Four of these posts hold apart the floor and roof in the nose of a small quadcopter. The two facing surfaces are 35 mm apart. At each end an M3 × 8 screw comes through a 3 mm plate along the post's axis, so 5 mm of thread reaches into the post.

A battery above presses down with up to 70 N; assume that one post may take all of it. The corner of a camera bracket stands 3.8 mm from the axis of the front pair, and the post must not touch it. Grass and damp are normal. With four in each aircraft we need 8,000 a year.

A round post needs only a lathe, so it is turned from 6061-T6 bar, tapped and anodised against damp.

The length is the 35 mm gap. A diameter of 6 mm leaves 0.8 mm to the camera bracket and gives the plate a broad ring to sit on. Strength doesn't decide it: round the M3 thread some 21 mm² remain, so 70 N gives 3 MPa.

Each end has 7 mm of thread for the 5 mm that enters, so the screw clamps the plate before it runs out of thread. The drill goes on to 10 mm to give the tap room. The middle stays solid. Both ends are alike, so the post can't be fitted upside down, and small chamfers start the screw and break the rim.

The part in CadQuery (millimetres):

```python
"""Long standoff."""

import math
import cadquery as cq

PLATE_T = 3
ARM_T = 5
M3_CORE = 2.5
SHORT_POST = 27
LONG_POST = SHORT_POST + PLATE_T + ARM_T
POST_D, POST_THREAD, POST_DRILL = 6, 7, 10


def turned(profile):
    """A solid of revolution about z from corners (radius, z)."""
    return cq.Workplane("XZ").polyline(profile).close().revolve(360, (0, 0, 0), (0, 1, 0))


length = LONG_POST

r, point = POST_D / 2, M3_CORE / 2 / math.tan(math.radians(59))
end = [
    (0, POST_DRILL + point),
    (M3_CORE / 2, POST_DRILL),
    (M3_CORE / 2, POST_THREAD),
    (1.5, POST_THREAD),
    (1.5, 0.2),
    (1.7, 0),
    (r - 0.3, 0),
    (r, 0.3),
]
post = turned(end + [(x, length - z) for x, z in end[::-1]])

result = post
```
